A servo motor's power lead plugs in on top of its housing. This cap covers the connection, seals it and holds the lead. Datum: the housing's flat top, at the middle of the cap; -y points toward the shaft end.

- Gasket underneath: 30 x 25 outside, 1.5 thick, to be closed to 1.2.
- M2 threads, 3.6 deep, at (±12.5, -3.5), outside the gasket's sealing line.
- Lead 6 mm thick, leaving toward -y at height 7.8, in a rubber grommet 9.2 across and 6 long. A tie on the lead inside must not pull through.
- To be covered: plug 10.6 wide, y 5.2 to 9.8, 5.5 high; earth screw at (9.6, 4.2), 3.6 high, with a 6 mm washer.
- Room: 36 wide, 20 high, y up to 15.
- Housing up to 123 °C, water spray. 20,000 a year.

PA6-GF30 V0 loses roughly half of its stiffness on a housing at 123 °C, but melts only at 220 °C, and it does not feed a flame. The cap is moulded, parted at its rim, with one slide for the lead's hole.

Walls are 2 mm and lean by 8°. The cap stands 14.3 mm above the housing. Two feet, 1.2 mm long, rest on the metal, so the gasket always closes to the same gap. The screws sit in side pockets outside the hollow: water that follows a screw stays outside.

The wall alone would give the grommet only 2 mm of seat. An arch, 12.4 mm across, stands 2.5 mm forward and lengthens the seat to about 5 mm. The seat narrows inward from 8.7 mm, so it squeezes the 9.2 mm grommet on to the lead by at least 0.5 mm. The tie's head stops against the wall inside.

Inner corners have 1 mm radii, and 0.9 at the screw pockets.

The part in CadQuery (millimetres):

```python
"""Power cap. z = 0 is its rim, 1.2 above the housing's top, on which the feet stand; x and y are as in the brief."""

import math
import cadquery as cq

M2_CLEAR = 2.4
CAP_W = 30
CAP_L = 25
CAP_H = 13.1
CAP_SLOPE = 8
CAP_BLEND = 0.5
CAP_WALL = 2
CAP_SCREW_X, CAP_SCREW_Y, CAP_SEAT, CAP_BOSS_D, CAP_LEAD_Z, CAP_ARCH_D, CAP_ARCH_OUT = 12.5, -3.5, 5.8, 4.8, 6.6, 12.4, 2.5
CAP_INSIDE_R, CAP_ROOT_R = CAP_WALL / 2, 0.9  # between its walls, and at the roots of the screw bosses
CAP_FOOT = 1.2
CAP_FOOT_D = 4.4
GROMMET_D = 8.6
GROMMET_L = 6

CAP_SCREWS = [(-CAP_SCREW_X, CAP_SCREW_Y), (CAP_SCREW_X, CAP_SCREW_Y)]
CAP_FRONT = -CAP_L / 2 - CAP_ARCH_OUT


def screw_slot(x, y, z, width):
    """A slot from a screw out through the side wall, which widens upward by 1 degree a side."""
    length = 0.6 * CAP_SCREW_X
    top_width = width + 2 * CAP_H * math.tan(math.radians(1))
    return (
        cq.Workplane("XY", origin=(x * 1.3, y, z))
        .slot2D(length + width, width)
        .workplane(offset=CAP_H)
        .slot2D(length + top_width, top_width)
        .loft(ruled=True)
    )


def cap_room():
    """The hollow of the power cap, between the two screw bosses."""
    room = (
        cq.Workplane("XY")
        .rect(CAP_W - 2 * CAP_WALL, CAP_L - 2 * CAP_WALL)
        .extrude(CAP_H - CAP_WALL, taper=CAP_SLOPE)
        .edges("not <Z")
        .fillet(CAP_INSIDE_R)
    )
    for x, y in CAP_SCREWS:
        room = room.cut(screw_slot(x, y, 0, 8.4))
    # each arc leads on into the tangent edges down the side wall
    return room.edges(">Z and %CIRCLE").fillet(CAP_ROOT_R)


def cap_bore():
    """The grommet's seat, which narrows inward."""
    return cq.Solid.makeCone(
        GROMMET_D / 2 + 0.05,
        GROMMET_D / 2 - 0.1,
        GROMMET_L + 1,
        cq.Vector(0, CAP_FRONT, CAP_LEAD_Z),
        cq.Vector(0, 1, 0),
    )


cap = (
    cq.Workplane("XY")
    .placeSketch(cq.Sketch().rect(CAP_W, CAP_L).vertices().fillet(2.5))
    .extrude(CAP_H, taper=CAP_SLOPE)
    .faces(">Z")
    .edges()
    .fillet(CAP_BLEND)
)

# arch round the lead
arch = (
    cq.Workplane("XZ", origin=(0, CAP_FRONT, 0))
    .moveTo(-CAP_ARCH_D / 2 - 0.4, 0)
    .lineTo(CAP_ARCH_D / 2 + 0.4, 0)
    .lineTo(CAP_ARCH_D / 2, CAP_LEAD_Z)
    .threePointArc((0, CAP_LEAD_Z + CAP_ARCH_D / 2), (-CAP_ARCH_D / 2, CAP_LEAD_Z))
    .close()
    .extrude(-6)
)
front_draft = (
    cq.Workplane("YZ")
    .polyline([(CAP_FRONT, 0), (CAP_FRONT + 0.4, CAP_H), (CAP_FRONT, CAP_H)])
    .close()
    .extrude(CAP_W / 2, both=True)
)
cap = cap.union(arch).cut(front_draft)

for x, y in CAP_SCREWS:
    cap = cap.union(cq.Solid.makeCone(CAP_BOSS_D / 2, CAP_BOSS_D / 2 - 0.15, CAP_SEAT, cq.Vector(x, y, 0)))
    cap = cap.union(cq.Solid.makeCone(CAP_FOOT_D / 2 - 0.05, CAP_FOOT_D / 2, CAP_FOOT, cq.Vector(x, y, -CAP_FOOT)))

cap = cap.cut(cap_room())

for x, y in CAP_SCREWS:
    cap = cap.cut(screw_slot(x, y, CAP_SEAT, CAP_BOSS_D + 0.2))
    cap = cap.cut(
        cq.Solid.makeCone(M2_CLEAR / 2 + 0.05, M2_CLEAR / 2 - 0.05, CAP_FOOT + CAP_SEAT, cq.Vector(x, y, -CAP_FOOT))
    )

result = cap.cut(cap_bore())
```
